A drone's parachute drops out of its belly when a sprung door opens. This part frames that opening.

Datum: centre line, y from the spinner's tip, z from the propeller's axis.
- Opening in the 1.6 mm skin: y 1072 to 1316, 144 mm wide in front, 94 behind, corners 14 mm.
- Door: 1.6 mm thick, flush, on a foam strip 3 × 1.5 mm at a quarter's squeeze.
- Hinge pin: 4 × 60 mm, at y 1303.5, z −98.8. The door's eyes fill x 12.5 to 21 on each side; an 8 mm coil spring lies between them.
- Pack: 121 mm wide at y 1099, 80 mm at y 1298. It must not catch.
- The pack's well has 1.5 mm side and rear walls, which start at z −70.
- A latch arm swings ahead of y 1090, within x −6.6 to 5.1.
- The packed parachute presses on the door with 60 N.
- 150 a year; rain.

Nothing may catch the pack, so the well is nowhere wider than the throat, and everything else is flush with the throat or behind it. It stands 8.5 mm inside the opening: 121.5 mm wide at y 1099 and 80.7 mm at y 1298.

The well's walls stand in a collar 8 mm high, on a step 1.6 mm wide for the 1.5 mm plates and their glue. Their inner faces line up with the throat.

The ledge for the foam strip lies 1.1 mm under the door. A 2 mm wall joins it to the collar.

Two hinge eyes, 8.5 mm wide, sit just outboard of the door's eyes with 0.5 mm of play. Even the full 60 N is little for them. The middle is cut free for the spring, and a slot 13.7 mm wide in front lets the latch arm through.

Ledge, collar and hinge must agree in position, so they are one piece of sintered PA12, painted, with a 10 mm flange that bonds inside the skin.

CAD program (FreeCAD, mm):

```python
"""Parachute surround. The walls of the well stand in its collar, flush with its throat; the latch's arm swings through a slot in front."""

import math
import FreeCAD as App
import Part
from FreeCAD import Vector

BOND = 0.1  # glue line
SEAM = 0.4  # gap round hatches and covers
POD = [
    (70, 36, -39, 42, 0, 2, 2),
    (78, 45, -45, 45, 0, 2, 2),
    (100, 70, -59, 49, 5, 2.3, 2),
    (140, 97, -76, 53, 11, 2.9, 2.1),
    (200, 110, -86, 59, 17, 3.6, 2.2),
    (270, 121, -89, 64, 26, 4.4, 2.3),
    (400, 133, -90, 76, 37, 5.5, 2.3),
    (520, 137, -88, 86, 42, 6, 2.3),
    (680, 138, -87, 94, 45, 6, 2.3),
    (890, 135, -86, 86, 44, 6, 2.3),
    (1050, 112, -88, 62, 28, 6, 2.3),
    (1250, 76, -94, 18, 13, 5, 2.3),
    (1460, 47, -102, -52, 4, 4, 2.4),
    (1540, 39, -103, -58, 3, 3, 2.4),
    (1600, 30, -103, -73, 2, 2.5, 2.2),
    (1660, 14, -101, -93, 1, 2, 2),
]
POD_WALL = 1.6
DECK_LEAN = 3  # draft of the deck's sides
NOSE_Y, FIREWALL_Y, POD_END = 78, 270, 1460


class Opening:
    def __init__(self, side, front, rear, half_front, half_rear, latch):
        self.side = side
        self.front, self.rear = front, rear
        self.half_front, self.half_rear = half_front, half_rear
        self.latch = latch


DOOR = Opening(-1, 1072, 1316, 72, 47, 1090)
CORNER_R = 14
FLANGE = 10
LEDGE = 8.5
BAY_WALL = 2
GASKET_ROOM = 1.1
HINGE_SETBACK = 12.5
HINGE_LIFT = 2.7
KNUCKLE_R = 4.2
DOOR_PIN = 4
SPRING_HALF, KNUCKLE_W = 12.5, 8.5
LATCH_DEPTH = 33
CHUTE_WALL, CHUTE_THROAT, CHUTE_DRAFT = 1.5, -70, 1  # the parachute's well: wall, z where the walls begin, degrees that they open by toward the door
CHUTE_YS, CHUTE_COLLAR = (1099, 1298), 8  # behind the latch and ahead of the hinge
SPAR_Y = 715
WING_Z = 17.5
INCIDENCE = 3.5
ARM = 20
ARM_FROM = 33
ARM_TO = 37
SHOULDER = (4, 5.2)


def brick(xs, ys, zs):
    """A block between those x, y and z."""
    low = [min(v) for v in (xs, ys, zs)]
    return Part.makeBox(*(abs(v[1] - v[0]) for v in (xs, ys, zs)), Vector(*low))


def rod(start, end, d):
    way = Vector(*end) - Vector(*start)
    return Part.makeCylinder(d / 2, way.Length, Vector(*start), way)


def both(size):
    return -size, size


def placed(place, shape):
    return shape.transformed(place.toMatrix())


def facing(origin, z_dir, x_dir):
    return App.Placement(origin, App.Rotation(x_dir, z_dir.cross(x_dir), z_dir, "ZXY"))


def spot(place, x=0, y=0, z=0):
    return place.multVec(Vector(x, y, z))


def polar(r, degrees):
    return r * math.cos(math.radians(degrees)), r * math.sin(math.radians(degrees))


def smooth(points):
    curve = Part.BSplineCurve()
    curve.interpolate(Points=[Vector(*p) for p in points], Parameters=[float(k) for k in range(len(points))])
    return curve.toShape()


def closed(*curves):
    """A wire through smooth runs of points, with straight lines between them."""
    edges = []
    for curve, following in zip(curves, curves[1:] + curves[:1]):
        edges.append(smooth(curve))
        if math.dist(curve[-1], following[0]) > 1e-6:
            edges.append(Part.LineSegment(Vector(*curve[-1]), Vector(*following[0])).toShape())
    return Part.Wire(edges)


def loft(wires):
    return Part.makeLoft(wires, True, False, False, 8)


WING = App.Placement(Vector(0, SPAR_Y, WING_Z), App.Rotation(Vector(1, 0, 0), -INCIDENCE))
PARTING = [(0, 0), (NOSE_Y + 40, 0), (FIREWALL_Y, 5), *((p.y, p.z) for p in (spot(WING, y=-100), spot(WING, y=200))), (POD_END, -78), (1700, -101)]


def parting(y, blend=20):
    """Height of the seam between hull and deck; along the wing it lies in the chord plane."""
    slopes = [(b[1] - a[1]) / (b[0] - a[0]) for a, b in zip(PARTING, PARTING[1:])]
    ramp = lambda run: max(run, 0) if abs(run) > blend else (run + blend) ** 2 / (4 * blend)
    return sum((after - before) * ramp(y - knee[0]) for before, after, knee in zip(slopes, slopes[1:], PARTING[1:]))


def pod_row(y):
    """The pod's sizes at y, on curves that pass through the rows and never overshoot them."""
    k = min(max(sum(row[0] <= y for row in POD) - 1, 0), len(POD) - 2)
    rate = lambda i, c: (POD[i + 1][c] - POD[i][c]) / (POD[i + 1][0] - POD[i][0])

    def slope(i, c):
        p, q = rate(max(i - 1, 0), c), rate(min(i, len(POD) - 2), c)
        return 2 * p * q / (p + q) if p * q > 0 else 0

    h = POD[k + 1][0] - POD[k][0]
    t = (y - POD[k][0]) / h
    return [(1 + 2 * t) * (1 - t) ** 2 * POD[k][c] + t * (1 - t) ** 2 * h * slope(k, c) + t * t * (3 - 2 * t) * POD[k + 1][c] + t * t * (t - 1) * h * slope(k + 1, c) for c in range(1, 7)]


def pod_point(y, side, angle, inset=0):
    """x and z on the left of the deck (side 1) or hull (-1), inset under the skin; angle is 0 at the seam and 90 on the centre line."""

    def skin(y, angle):
        half, keel, crown, lean, below, above = pod_row(y)
        top, lean, power = (crown, DECK_LEAN, above) if side > 0 else (keel, lean, below)
        u, r = polar(1, angle)
        swell = (abs(u) ** power + abs(r) ** power) ** (-1 / power)
        return complex((half - lean * r * swell) * u * swell, parting(y) + (top - parting(y)) * r * swell)

    here, along = skin(y, angle), skin(y, angle + 0.01) - skin(y, max(angle - 0.01, 0))
    outward = along / abs(along) * -1j * side
    taper = ((skin(y + 2, angle) - skin(y - 2, angle)) / 4 / outward).real
    point = here - outward * inset * math.hypot(1, taper)
    if angle == 0:
        point += along * (here.imag - point.imag) / along.imag
    return point.real, point.imag


def pod_curve(y, side, inset=0, gap=0, steps=16):
    """Points across the deck or hull, from the left seam to the right one."""
    rim = min(pod_point(y, s, 0, inset)[0] for s in both(1)), parting(y) + side * gap
    left = [rim, *(pod_point(y, side, 90 * k / steps, inset) for k in range(1, steps + 1))]
    return [(x, y, z) for x, z in left] + [(-x, y, z) for x, z in left[-2::-1]]


def pod_where(y, side):
    """The point of the skin on the centre line."""
    return Vector(0, y, pod_point(y, side, 90)[1])


def stations(y0, y1):
    count = max(4, math.ceil((y1 - y0) / (10 if y0 < NOSE_Y + 20 else 24)))
    return [y0 + (y1 - y0) * k / count for k in range(count + 1)]


def pod_body(y0, y1, inset=0):
    return loft([closed(pod_curve(y, 1, inset), pod_curve(y, -1, inset)[::-1]) for y in stations(y0, y1)])


def pod_shell(side, y0, y1, outer, inner):
    """A layer of the deck or hull between two depths under the skin."""
    return loft([closed(pod_curve(y, side, outer, gap=BOND / 2), pod_curve(y, side, inner, gap=BOND / 2)[::-1]) for y in stations(y0, y1)])


INSIDE = POD_WALL + BOND


def half_width(opening, y):
    return opening.half_front + (opening.half_rear - opening.half_front) * (y - opening.front) / (opening.rear - opening.front)


def shaft_of(opening, grow=0, zs=(-150, 150)):
    """An opening's outline, grown all round, as a block between those z."""
    half = lambda y: half_width(opening, y) + grow
    front, rear = opening.front - grow, opening.rear + grow
    corners = [(-half(front), front), (half(front), front), (half(rear), rear), (-half(rear), rear)]
    points = [Vector(x, y, min(zs)) for x, y in corners]
    block = Part.Face(Part.makePolygon(points + points[:1])).extrude(Vector(0, 0, abs(zs[1] - zs[0])))
    return block.makeFillet(CORNER_R + grow, [e for e in block.Edges if e.BoundBox.ZLength > 1])


def patch(opening, outer, inner, grow):
    return pod_shell(opening.side, opening.front - 16, opening.rear + 16, outer, inner).common(shaft_of(opening, grow))


def door_hinge(opening):
    """X along the pin, Y toward the door's free edge, Z out of the pod."""
    at = pod_where(opening.rear - HINGE_SETBACK, opening.side) + Vector(0, 0, opening.side * HINGE_LIFT)
    return facing(at, Vector(0, 0, opening.side), Vector(-opening.side, 0, 0))


def door_latch(opening):
    """The latch servo's axis: its arm points out of the pod, and its pin lies on the centre line."""
    at = pod_where(opening.latch, opening.side) - Vector(0, 0, opening.side * LATCH_DEPTH)
    shift = App.Placement(Vector(-ARM_TO - SHOULDER[1] / 2, 0, 0), App.Rotation())
    return facing(at, Vector(0, 0, -opening.side), Vector(-opening.side, 0, 0)) * shift


def surround(opening, floor):
    """A flange that is bonded under the skin, a ledge for the gasket, and a wall that reaches in as far as floor."""
    span = opening.front - 16, opening.rear + 16
    frame = patch(opening, INSIDE, POD_WALL + 3, FLANGE)
    frame = frame.cut(patch(opening, -3, POD_WALL + GASKET_ROOM, 0))
    frame = frame.cut(shaft_of(opening, 1 - LEDGE))
    zs = floor, opening.side * 150
    wall = shaft_of(opening, BAY_WALL - LEDGE, zs).cut(shaft_of(opening, -LEDGE))
    return frame.fuse(wall.common(pod_body(*span, POD_WALL + 2)))


def knuckles(frame, hinge, inner, bore):
    for side in both(1):
        frame = frame.fuse(placed(hinge, rod((side * inner, 0, 0), (side * (inner + KNUCKLE_W), 0, 0), 2 * KNUCKLE_R)))
    return frame.cut(placed(hinge, rod((-31, 0, 0), (31, 0, 0), bore)))


def hinged_surround(opening, floor):
    hinge, reach = door_hinge(opening), SPRING_HALF + KNUCKLE_W
    frame = surround(opening, floor)
    frame = frame.fuse(patch(opening, 0, POD_WALL + 2.2, -SEAM).common(placed(hinge, brick(both(100), (-20, -SEAM), both(40)))))
    for side in both(1):
        frame = frame.fuse(placed(hinge, brick((side * (reach + 0.5), side * (reach + 10)), (-9, 0), (-6.5, 0))))
    frame = frame.cut(placed(hinge, rod((-reach - 0.4, 0, 0), (reach + 0.4, 0, 0), 2 * KNUCKLE_R + 1)))
    frame = frame.cut(placed(hinge, brick(both(SPRING_HALF), (-4.1, 1), (-8, 0))))
    return knuckles(frame, hinge, reach + 0.5, DOOR_PIN + BOND)


def chute_room(grow, front, zs=(CHUTE_THROAT, 80)):
    """The parachute's well from that y aft; it is nowhere wider than the door's throat."""

    def section(z):
        wider = grow - LEDGE - (z - CHUTE_THROAT) * math.tan(math.radians(CHUTE_DRAFT))
        ends = front, CHUTE_YS[1] + grow
        points = [Vector(hand * (half_width(DOOR, y) + wider), y, z) for hand in both(1) for y in ends[::hand]]
        return Part.makePolygon(points + points[:1])

    return Part.makeLoft([section(z) for z in zs], True, True)


frame = chute_room(2 * CHUTE_WALL, DOOR.latch, (CHUTE_THROAT - CHUTE_WALL, CHUTE_THROAT + CHUTE_COLLAR))
frame = frame.cut(chute_room(CHUTE_WALL + BOND, DOOR.front))
frame = frame.cut(shaft_of(DOOR, -LEDGE).common(brick(both(100), (DOOR.front, CHUTE_YS[1]), both(150))))
frame = frame.fuse(hinged_surround(DOOR, CHUTE_THROAT))
frame = frame.cut(placed(door_latch(DOOR), brick((ARM_FROM - 1, ARM_TO + SHOULDER[1] + 3.5), (-ARM, 0), (-ARM - 4, 0))))

result = frame.removeSplitter()
Part.show(result)
```
